Closes the rear of a servo motor over its encoder and lets the encoder's lead out. Datum: bracket face and axis, seen from the rear, y up.
- Bracket: 80 mm square with fluted corners; gasket gap 0.8 mm. M3 threads at (21, 35), and M4 screw heads, 7 × 4 mm, at (−21.5, 36), each with quarter turns.
- Inside: a 65 mm board with its top at 14.6 mm; on it a socket 14 mm wide, its top at 21 mm, which with its plug covers y 17.6 to 32.
- Lead: 6.5 mm, leaves upward, leaning 20° forward, at y 45.8 and 10 mm back. Its rubber collar, 12 × 1.5 mm, is pressed down by a 22.6 × 16 mm plate with two 2.2 mm tapping screws, 17.2 mm apart.
- Room: 39 mm back, 60 mm above the axis.
- IP65; bracket up to 110 °C. 20,000 a year.

The sloping outlet, the notches and the hollow would all be machining on a cover milled from metal. Moulded in glass-filled PBT they come from the tool, which has one slide, upward, for the outlet. The collar's seat, the way for the wires and the coring pockets are all drawn straight up so that this one slide forms them. Only the two inclined 1.8 mm screw pilots are drilled.

The cover ends 21 mm from the bracket, with a raised middle 2 mm higher. Walls are 2 mm. The socket would touch, so a tapered recess gives it 0.7 mm of headroom and leaves 1.3 mm of wall.

Feet round the four M3 screws reach the bracket and set the gasket's gap. Each foot has 13.8 mm² of PBT, so the screws get only 0.3 N m: about 500 N, or 36 MPa. The 1.2 N m usual for a steel M3 would make that 145 MPa and crush the feet. Notches leave the M4 heads free. The collar's seat is 1.2 mm deep, so the plate squeezes the rubber by 0.3 mm.

The part in FreeCAD (millimetres):

```python
"""Encoder cover."""

import math

import FreeCAD as App
import Part
from FreeCAD import Vector

SIZE = 80
FLUTE = 26  # from the axis to the wall of a corner flute
FLUTE_R = 8
LOBE_R = 4
MOULD_DRAFT = 0.7
LEAD_IN = 0.4
CLEARANCE = {3: 3.4, 4: 4.5}
TIE_AT = (21.5, 36)  # an M4 screw head, left of the axis and up; the other three follow as a pinwheel
BOARD_T = 1.6
BASE_T = 2.5
HOLDER_H = 10.5
SOCKET = (14, 9.4, 6.4)  # Molex DuraClik, right-angle, 5 ways
MAIN_BOARD_AT = BASE_T + HOLDER_H
GASKET_GAP = 0.8  # squeezed by a fifth; a finer seam would not outlast the mouldings' 0.1
STOP_D = 5.4  # feet round the cover's screws, which set that gap
COVER_L = 21
WALL = 2
PAD_H = 2
PAD_D = 56
SOCKET_RECESS = (19, 19, 3)  # inside the end wall, over the board's socket and plug: wide, long, corners
SOCKET_RECESS_AT = 25
SOCKET_RECESS_TAPER = 25
SOCKET_HEADROOM = 0.7
HEAD_NOTCH_R = 4.3
HEAD_NOTCH_L = 6.5
COVER_SCREW_AT = (21, 35)
COVER_FLOOR = 4.5
COUNTERBORE = 6
OUTLET_W = 23
OUTLET_AT = (45.8, 10)  # middle of its inclined seat: up and rearward
OUTLET_TILT = 20
OUTLET_REAR = 44
OUTLET_BLEND = 1.5
CLAMP_L = 16
CLAMP_SCREW_AT = 8.6
CLAMP_PILOT = (1.8, 5)
OUTLET_WAY = 7.2
OUTLET_POCKET = (3.4, 2.8)
OUTLET_POCKETS = (16.6, 8.8, 10.4)  # apart across and along, and their middle
OUTLET_SLOT = (5.2, 3, 4.5)  # wide, high, deep
OUTLET_SLOT_AT = 41
BUSH_FLANGE = (12, 1.5)  # of the encoder lead's bush, which anchors that lead
BUSH_SQUEEZE = 0.3  # on the collar, a fifth of its thickness


def polar(r, angle):
    return r * math.cos(math.radians(angle)), r * math.sin(math.radians(angle))


def pattern(point, count=4):
    """A point and its turned copies about the axis."""
    r, angle = math.hypot(*point), math.degrees(math.atan2(point[1], point[0]))
    return [polar(r, angle + 360 * k / count) for k in range(count)]


def slope(angle):
    return math.tan(math.radians(angle))


def rounded(corners, z):
    """A closed wire at a height, with right-angled corners (x, y, radius)."""
    points = [Vector(x, y, z) for x, y, r in corners]
    arcs = []
    for k, (x, y, r) in enumerate(corners):
        p = points[k]
        u = (points[k - 1] - p).normalize()
        v = (points[(k + 1) % len(points)] - p).normalize()
        arcs.append((p + u * r, p + (u + v) * (r * (1 - math.sqrt(0.5))), p + v * r))
    edges = []
    for arc, following in zip(arcs, arcs[1:] + arcs[:1]):
        edges.append(Part.Arc(*arc).toShape())
        edges.append(Part.LineSegment(arc[2], following[0]).toShape())
    return Part.Wire(edges)


def body_outline(z, inset=0):
    """The square with its four corner flutes."""
    half, flute = SIZE / 2 - inset, FLUTE - inset
    corners = [(half, flute, LOBE_R - inset), (flute, flute, FLUTE_R + inset), (flute, half, LOBE_R - inset)]
    for k in range(3):
        corners += [(-y, x, r) for x, y, r in corners[-3:]]
    return rounded(corners, z)


def drafted_body(start, end, draft, inset=0):
    """A solid with that outline; it narrows from start to end."""
    return Part.makeLoft([body_outline(start, inset), body_outline(end, inset + abs(end - start) * slope(draft))], True, True)


def drafted_block(at, size, amount, draft):
    """A round-cornered block (length, width, corners) that narrows from its base at a point, up or down."""
    x, y, z = at
    length, width, corner = size
    sections = []
    for level, inset in ((z, 0), (z + amount, abs(amount) * slope(draft))):
        a, b, r = length / 2 - inset, width / 2 - inset, corner - inset
        sections.append(rounded([(x + a, y + b, r), (x - a, y + b, r), (x - a, y - b, r), (x + a, y - b, r)], level))
    return Part.makeLoft(sections, True, True)


OUTLET = App.Placement(Vector(0, *OUTLET_AT), App.Rotation(Vector(1, 0, 0), -90 - OUTLET_TILT))


def lobe_cuts(at, reach, start, amount):
    """Four round-cornered blocks that begin a reach inside a screw and run out over its lobe."""
    way = math.copysign(1, at[0])
    block = drafted_block((at[0] + way * (10 - reach), at[1] + 10 - reach, start), (20, 20, reach), amount, MOULD_DRAFT)
    return [block.rotated(Vector(0, 0, 0), Vector(0, 0, 1), 90 * k) for k in range(4)]


def cover_notches():
    """Notches that leave the heads of the bracket's screws free."""
    return lobe_cuts((-TIE_AT[0], TIE_AT[1]), HEAD_NOTCH_R, 0, HEAD_NOTCH_L)


def cover_room():
    """The cover's hollow, which goes round notches and screw bosses, and over the board's socket."""
    top = COVER_L - WALL
    recess = MAIN_BOARD_AT + BOARD_T + SOCKET[2] + SOCKET_HEADROOM - top
    room = drafted_body(0, top, MOULD_DRAFT, WALL)
    for at, reach in (((-TIE_AT[0], TIE_AT[1]), HEAD_NOTCH_R), (COVER_SCREW_AT, COUNTERBORE / 2)):
        room = room.cut(lobe_cuts(at, reach + WALL, top, -top))
    pad = Part.makeCone(PAD_D / 2 - WALL / 2, PAD_D / 2 - WALL / 2 - PAD_H / 2, PAD_H, Vector(0, 0, top))
    room = room.fuse(pad).removeSplitter()
    return room.fuse(drafted_block((0, SOCKET_RECESS_AT, top), SOCKET_RECESS, recess, SOCKET_RECESS_TAPER)).removeSplitter()


def outlet_holes():
    """Seat of the bush, the way of the cores and four coring pockets, all drawn straight up"""
    collar, deep = BUSH_FLANGE[0] / 2 + 0.1, BUSH_FLANGE[1] - BUSH_SQUEEZE
    floor = OUTLET.multVec(Vector(0, 0, -deep))
    above = App.Placement(Vector(0, OUTLET_AT[0] + 4, 0), App.Rotation(Vector(1, 0, 0), 90))
    seat = Part.makeCone(collar, collar + deep * slope(OUTLET_TILT + 1), deep, Vector(0, 0, -deep))
    holes = [seat.transformed(OUTLET.toMatrix())]
    length = above.Base.y - SIZE / 2 + 2 * WALL
    way = Part.makeCone(OUTLET_WAY / 2, OUTLET_WAY / 2 - length * slope(MOULD_DRAFT), length, Vector(0, floor.z, 0))
    holes.append(way.transformed(above.toMatrix()))
    across, along, middle = OUTLET_POCKETS
    for x in (-across / 2, across / 2):
        for y in (middle - along / 2, middle + along / 2):
            pocket = drafted_block((x, y, 0), (*OUTLET_POCKET, 0.8), above.Base.y - SIZE / 2 + LEAD_IN, MOULD_DRAFT)
            holes.append(pocket.transformed(above.toMatrix()))
    return holes


def cover_moulding():
    end, half = COVER_L + PAD_H, OUTLET_W / 2
    ridge = OUTLET.multVec(Vector(0, -CLAMP_L / 2, 0))
    front = OUTLET_AT[0] - (OUTLET_AT[1] - GASKET_GAP) * slope(OUTLET_TILT)

    side = [(PAD_D / 2 - 5, GASKET_GAP), (front, GASKET_GAP), (ridge.y, ridge.z), (OUTLET_REAR, end), (PAD_D / 2 - 5, end)]
    profile = Part.makePolygon([Vector(-half - 1, y, z) for y, z in side + side[:1]])
    outlet = Part.Face(profile).extrude(Vector(2 * half + 2, 0, 0))
    narrow = half - (end + 1) * slope(MOULD_DRAFT)
    width = [(-half, 0), (half, 0), (narrow, end + 1), (-narrow, end + 1)]
    profile = Part.makePolygon([Vector(x, 0, z) for x, z in width + width[:1]])
    outlet = outlet.common(Part.Face(profile).extrude(Vector(0, SIZE, 0)))

    cover = drafted_body(GASKET_GAP, COVER_L, MOULD_DRAFT)
    cover = cover.makeFillet(0.8, [e for e in cover.Edges if e.CenterOfMass.z > COVER_L - 0.01])
    pad = Part.makeCone(PAD_D / 2 + PAD_H / 2, PAD_D / 2, PAD_H, Vector(0, 0, COVER_L))
    cover = cover.fuse(pad).removeSplitter()
    cover = cover.fuse(outlet).removeSplitter()
    # Upright edges between the outlet's sides and the rear wall
    corners = [
        e for e in cover.Edges
        if abs(abs(e.CenterOfMass.x) - half) < 1
        and abs(e.CenterOfMass.y - SIZE / 2) < 0.5
        and e.BoundBox.ZLength > COVER_L / 2
    ]
    cover = cover.makeFillet(OUTLET_BLEND, corners)
    cover = cover.cut(cover_room())
    cover = cover.cut(cover_notches())

    # Counterbores of the four screws, and like holes that core out the other lobes
    for at, floor in ((COVER_SCREW_AT, COVER_FLOOR), ((-COVER_SCREW_AT[0], COVER_SCREW_AT[1]), HEAD_NOTCH_L + WALL)):
        wide = COUNTERBORE / 2 + (end - floor) * slope(MOULD_DRAFT)
        cover = cover.cut([Part.makeCone(COUNTERBORE / 2, wide, end - floor, Vector(x, y, floor)) for x, y in pattern(at)])
    screws = [Vector(x, y, 0) for x, y in pattern(COVER_SCREW_AT)]
    cover = cover.fuse([Part.makeCylinder(STOP_D / 2, 2 * GASKET_GAP, p) for p in screws]).removeSplitter()
    cover = cover.cut([Part.makeCylinder(CLEARANCE[3] / 2, COVER_FLOOR, p) for p in screws])
    cover = cover.cut(outlet_holes())

    # Slots that core out the back of the outlet
    slots = []
    for k in (-1, 0, 1):
        at = (k * (OUTLET_SLOT[0] + 1.5), OUTLET_SLOT_AT, end + 1)
        slots.append(drafted_block(at, (*OUTLET_SLOT[:2], 0.8), -OUTLET_SLOT[2] - 1, MOULD_DRAFT))
    return cover.cut(slots)


core = CLAMP_PILOT[0] / 2
half_section = Part.makePolygon([
    Vector(0, 0, 0),
    Vector(core, 0, 0),
    Vector(core, 0, -CLAMP_PILOT[1]),
    Vector(0, 0, -CLAMP_PILOT[1] - core * slope(31)),
    Vector(0, 0, 0),
])
pilot = Part.Face(half_section).revolve(Vector(0, 0, 0), Vector(0, 0, 1), 360)
cover = cover_moulding()
for x in (CLAMP_SCREW_AT, -CLAMP_SCREW_AT):
    cover = cover.cut(pilot.translated(Vector(x, 0, 0)).transformed(OUTLET.toMatrix()))

result = cover
Part.show(result)
```
